An air cylinder needs a label with its type and ratings, readable from the side where the hoses arrive. It goes on a flat, anodised aluminium face. Datum: the rear left corner of that face, x to the right and z forward.

- Two hose fittings at x = 35.5, z = 8.5 and 45, with hexagons 16.2 across corners
- A recess begins at x = 74.5
- At least 250 mm² for print
- It must stay on through oil mist, wiping and -10 to 60 °C
- It must not add noticeably to the cylinder's thickness
- 10,000 a year

Between the two hexagons about 20 mm remains along z. A label 13 high fits there: with its middle at x = 41, z = 27.5 it stays at least 2.9 clear of both hexagons. A spanner's jaws reach over its edges, but film this thin doesn't block them. A width of 21.5 gives about 279 mm² for print.

PET film stands up to oil and wiping better than paper. At 0.1 mm it hardly adds to the thickness. The film is self-adhesive, so it needs no holes or rivets in the face.

The corners have R1, as sharp ones lift first when the face is wiped. A steel-rule die cuts the outline from strip, which is cheap tooling for a shape this simple.

The part in OpenSCAD (millimetres):

```openscad
// Label, centred on the origin: y here is the face's z (forward), and z here points out of the face.

$fn = 96;

label_w = 21.5;
label_h = 13;
label_t = 0.1;
label_r = 1;

module label() {
    linear_extrude(label_t)
        offset(r = label_r)
            square([label_w - 2 * label_r, label_h - 2 * label_r], center = true);
}

label();
```
